Design the cover over the front deck of a crop-spraying drone. It keeps spray and washing water off a radio module and off an open-topped nose housing that holds the flight computer.

Datum: the deck plane, on the centre line, at the rear pair of screws. x runs forward.

- Rear screws: M4 into the metal deck at x = 0, y = ±24 mm.
- Front screws: 4.2 mm tapping screws into the housing at x = 131, y = ±40 mm.
- The housing's opening runs from x = 22 to 152 mm and is 124 mm wide outside, level with the deck.
- The radio fills x = −66 to −14 mm, 68 mm wide and 20 mm high. Its fixing ears reach y = ±47 mm.
- Another box stands behind, at x = −96 mm.
- Aerials for 2.4 and 5.8 GHz sit just below the cover and must not be screened.
- Years of sun; taken off for service with a hand driver.
- 5,000 a year.

Sun and radio settle the material: ASA keeps its colour outdoors and lets the signals through. At this volume one injection mould makes the whole shell.

It is a convex hood with a 2.5 mm wall, about 232 mm long and 124 mm wide at the deck, so it meets the housing's sides flush; behind the housing, a cheek raised by 1 mm on each side makes it 126 mm. It is highest at the back, some 44 mm, which clears the radio, and falls toward the nose. All walls lean inward as they rise, so the hood leaves the mould straight up without slides.

The screws sit at deck level, at the bottom of four wells. Each well ends in a 2.5 mm floor with a 4.5 mm hole, so the screw clamps plastic directly on the deck or the housing and can't pull the roof down. The wells are over 9 mm wide just above the floor, enough for the screw heads and a driver. The gate is on a small land in the back wall, where the neighbouring box hides its mark.

The model, in CadQuery:

```python
"""Nose cover. The brief's datum lies at x = 160, z = 483 here; x runs forward and z up."""

import math
import cadquery as cq

DRAFT = 1
WALL = 2.5
CLEAR = {2.5: 2.9, 3: 3.4, 4: 4.5, 5: 5.5, 6: 6.6, 8: 9}


def slope(angle):
    return math.tan(math.radians(angle))


def mirrored(half):
    """An outline from its half, mirrored in the first axis."""
    return [*half, *((p[0], -p[1], *p[2:]) for p in reversed(half))]


DECK_Z = 483
NOSE_END = 312
NOSE_HALF = 62
COVER_SIDE = [(74, 440), (86, 528), (165, 522), (262, 502), (NOSE_END - 0.5, 490), (NOSE_END + 2, 440)]
COVER_FRONT, COVER_R = [(NOSE_HALF + 2, 440), (NOSE_HALF - 1, 503), (36, 536)], 8
COVER_CHEEK, COVER_STEP = [(96, 480), (98, 502), (170, 485), (172, 480)], 1
COVER_CHEEK_R = 2
COVER_DECK_SCREWS, COVER_NOSE_SCREWS = mirrored([(160, 24)]), mirrored([(291, 40)])


def blended(side, front, r, wall=0):
    """The convex body with this side view and this half front view, all edges rounded to r; with wall, the room inside it."""
    across = (
        cq.Workplane("YZ", origin=(-400, 0, 0))
        .polyline([*front, *((-y, z) for y, z in reversed(front))])
        .close()
        .offset2D(-r)
        .extrude(800)
    )
    core = (
        cq.Workplane("XZ", origin=(0, 400, 0))
        .polyline(side)
        .close()
        .offset2D(-r)
        .extrude(800)
        .intersect(across)
        .solids()
    )
    return core.shell(r - wall).union(core)


def at_wells(shape, z):
    """The shape at each screw well, with its origin at height z."""
    return (
        cq.Workplane("XY", origin=(0, 0, z))
        .pushPoints(wells)
        .eachpoint(lambda loc: shape.moved(loc))
    )


wells = COVER_DECK_SCREWS + COVER_NOSE_SCREWS

# Raised cheeks, outside and inside
cheek = (
    cq.Workplane("XZ", origin=(0, 80, 0))
    .polyline(COVER_CHEEK)
    .close()
    .extrude(160)
    .edges(">Z")
    .fillet(COVER_CHEEK_R)
)
cheek_room = (
    cq.Workplane("XZ", origin=(0, 80, 0))
    .polyline(COVER_CHEEK)
    .close()
    .offset2D(-1.5)
    .extrude(160)
    .edges(">Z")
    .fillet(COVER_CHEEK_R - 1.5)
)

# Room inside the cover, less the screw posts
post = cq.Solid.makeCone(13 / 2, 13 / 2 + 51 * slope(DRAFT), 51)
room = (
    blended(COVER_SIDE, COVER_FRONT, COVER_R, WALL)
    .union(blended(COVER_SIDE, COVER_FRONT, COVER_R, WALL - COVER_STEP).intersect(cheek_room))
    .cut(at_wells(post, DECK_Z - 1))
)

# Cover, open at the deck
below_deck = cq.Workplane("XY", origin=(0, 0, DECK_Z - 100)).rect(1000, 1000).extrude(100)
cover = (
    blended(COVER_SIDE, COVER_FRONT, COVER_R)
    .union(blended(COVER_SIDE, COVER_FRONT, COVER_R, -COVER_STEP).intersect(cheek))
    .cut(room)
    .cut(below_deck)
)

# Gate land
gate_land = (
    cq.Workplane("XY", origin=(80.55, 0, DECK_Z))
    .rect(1.9, 10)
    .extrude(WALL, taper=DRAFT)
)
cover = cover.union(gate_land)

# Screw wells and clearance holes
well_depth = 50 - WALL
well = (
    cq.Workplane(obj=cq.Solid.makeCone(10.9 / 2 - well_depth * slope(DRAFT), 10.9 / 2, well_depth))
    .faces("<Z")
    .edges()
    .fillet(0.8)
)
screw_hole = cq.Solid.makeCylinder(CLEAR[4] / 2, WALL)
cover = cover.cut(at_wells(well.val(), DECK_Z + WALL)).cut(at_wells(screw_hole, DECK_Z))

result = cover
```
